- Stiffens a mower's side wall near the nose, and leads the track's side load up to a tube that joins both sides.
- Datum: x from mid-body (nose negative), z from the floor, y from the middle plane.
- Wall: inner face at y 300; its lower edge is at z 130, and its front edge rises from (x -284, z 130) to (-366, 250).
- Tube: 20 mm square, centred at x -394, z 381; it is cut to end at this part.
- Keep clear of a shaft bearing at x -388 to -314, z 261 to 299, and of a moving deck at y 280.
- The hood shuts on the wall's upper edge: z 399 ahead of x -340, falling to z 366 at x -308.
- Load per stay: 500 N up and 500 N inward, at the floor, at y 389.
- Outdoors, 2,000 a year.

This stay is a beam bent across its thickness, and the bearing leaves it little width. Behind the bearing it runs from x -308 to about -261, so 47 mm remain at z 291.

The moment there is 500 N × 291 mm less 500 N × 95 mm, or 98 N m. In 12 mm plate the section modulus is 47 × 12² / 6 = 1,128 mm³, which gives 87 MPa. In the slanting neck above, 38 mm wide, twist raises this to about 140 MPa; an 8 mm plate would yield there. Twelve millimetres also leave 8 mm to the deck.

The outline is laser cut in one piece. The foot starts 4 mm above the wall's edge, which leaves room for a weld. Above the bearing the plate reaches forward to a head behind the tube's end. The inner corners there have R20 on the underside and R10 on top, because the load turns from the leg into the head.

The model, in FreeCAD:

```python
"""Front stay. x and z are the mower's; y = 0 is the middle of the plate, which stands at y 294 on one side and -294 on the other."""

import math
import FreeCAD as App
import Part
from FreeCAD import Vector

STAY_T = 12
FRONT_STAY = [(-284, 134, 3), (-244, 134, 3), (-268, 356, 10), (-314, 356, 10), (-347, 391, 6), (-404, 391), (-404, 330, 3), (-340, 330, 20), (-308, 300, 20), (-308, 170, 10)]


def outline(*corners):
    """A face in the xz plane from its corners: (x, z), or (x, z, radius)."""
    points = [Vector(c[0], 0, c[1]) for c in corners]
    arcs, starts, ends = [], [], []
    for k, c in enumerate(corners):
        p = points[k]
        if len(c) > 2 and c[2]:
            r = c[2]
            back = (points[k - 1] - p).normalize()
            ahead = (points[(k + 1) % len(points)] - p).normalize()
            inward = (back + ahead).normalize()
            half = back.getAngle(ahead) / 2
            a = p + back * (r / math.tan(half))
            m = p + inward * (r / math.sin(half) - r)
            b = p + ahead * (r / math.tan(half))
            arcs.append([Part.Arc(a, m, b).toShape()])
            starts.append(a)
            ends.append(b)
        else:
            arcs.append([])
            starts.append(p)
            ends.append(p)
    edges = []
    for arc, a, b in zip(arcs, ends, starts[1:] + starts[:1]):
        edges += arc
        if (a - b).Length > 1e-6:
            edges.append(Part.LineSegment(a, b).toShape())
    return Part.Face(Part.Wire(edges))


profile = outline(*FRONT_STAY).translated(Vector(0, -STAY_T / 2, 0))
plate = profile.extrude(Vector(0, STAY_T, 0))

result = plate
Part.show(result)
```
